In the truck of a 12 kV breaker, a closed earthing switch pushes a flat steel slide in front of a collar on the racking screw, and the truck must then stand the full force of the crank; needed is the upright rib that backs this slide, 3,000 a year. It stands on the truck's floor, 49 to the right of the screw, between end walls whose inner faces lie at 3 and 367 from the front, and the cross bar that carries the screw's nut butts against it at 3 to 15. The slide is 5 thick, crosses 19.5 above the floor and reaches from 243 to 299; a stalled crank's 7.2 kN meets it 13 from the screw's axis, and as its far end is held in the side wall, 298 out, the rib gets about 8.3 kN toward the front. Switch terminals and wires cross the rib's plane at 90 to 130 and at 308 to 345, from 9 to 30 above the floor.

The slide should only block, never bend, so its front edge gets a solid step close to the screw. The rib is laser-cut from 5 mm S355 and welded to floor, walls and cross bar, which lead the force back to the nut.

A ledge 19.2 above the floor passes under the slide with 0.3 of play, and the step stands 0.3 in front of it. There the slide's 5 mm meet the rib's 5 mm: 8,300 / 25 = 332 MPa. S355 bears that; S235 would yield.

A window from 80 to 136, 24 high, passes the front switches' terminals. It leaves strips of 6 above and 9 below, together 75 mm², so without the floor's help they would see about 110 MPa on average, in compression. Behind the slide the rib drops to 9 above the floor, and the rear switches' wires cross over it. Its lower corners are cut off by 3 to clear the bends of the truck's sheet.

CAD program (OpenSCAD, mm):

```openscad
// Slide rib. Its step backs the earthing slide against the crank's full thrust; the service switches' terminals pass through its window.
// It is drawn lying flat: x runs rearward from the truck's front, y upward with the top of the truck's floor at 6, and z to the right, away from the screw.

$fn = 96;

TRAY_L = 370;
TRAY_Z = 3;
TRAY_H = 45;
TRAY_T = 3;
TRAY_TOP = TRAY_Z + TRAY_H;
TRAY_IN = TRAY_Z + TRAY_T;
RIB_T = 5;
RIB_WINDOW = [80, 136, 15, 39];
SLIDE_X = 289;
SLIDE_W = 20;
SLIDE_Z = 25.5;
SLIDE_HEAD = 56;
END_PLAY = 0.3;

function unit(v) = v / norm(v);

// The arc of radius r that rounds corner p between its neighbours a and b.
function arc(a, p, b, r) =
    let (
        back = unit(a - p),
        on = unit(b - p),
        half = acos(back * on) / 2,
        centre = p + unit(back + on) * r / sin(half),
        first = p + back * r / tan(half) - centre,
        start = atan2(first[1], first[0]),
        sweep = (180 - 2 * half) * sign(cross(p - a, b - p)),
        steps = ceil($fn * abs(sweep) / 360)
    )
    [for (i = [0 : steps]) centre + r * [cos(start + sweep * i / steps), sin(start + sweep * i / steps)]];

// A closed outline through corners [u, v], or [u, v, radius] where one is rounded.
module outline(corners) {
    n = len(corners);
    points = [for (c = corners) [c[0], c[1]]];
    polygon([
        for (k = [0 : n - 1])
            each len(corners[k]) < 3
                ? [points[k]]
                : arc(points[(k + n - 1) % n], points[k], points[(k + 1) % n], corners[k][2])
    ]);
}

module oblong(u0, u1, v0, v1, radius) {
    outline([[u0, v0, radius], [u1, v0, radius], [u1, v1, radius], [u0, v1, radius]]);
}

// A rib from wall to wall, clear of the tray's bends; top: its upper corners from the rear to the front.
module rib_outline(top) {
    front = TRAY_T;
    rear = TRAY_L - TRAY_T;
    clear = TRAY_T;
    outline(concat([
        [front, TRAY_TOP - clear],
        [front, TRAY_IN + clear],
        [front + clear, TRAY_IN],
        [rear - clear, TRAY_IN],
        [rear, TRAY_IN + clear],
        [rear, top[0][1]]
    ], top));
}

rear = SLIDE_X + SLIDE_W / 2;
ledge = SLIDE_Z - END_PLAY;
step = rear - SLIDE_HEAD - END_PLAY;

module rib() {
    linear_extrude(RIB_T)
        difference() {
            rib_outline([
                [rear + 6, RIB_WINDOW[2], 5],
                [rear, ledge, 2],
                [step, ledge],
                [step, RIB_WINDOW[3], 2],
                [step - 30, TRAY_TOP - TRAY_T, 10]
            ]);
            oblong(RIB_WINDOW[0], RIB_WINDOW[1], RIB_WINDOW[2], RIB_WINDOW[3], 5);
        }
}

rib();
```
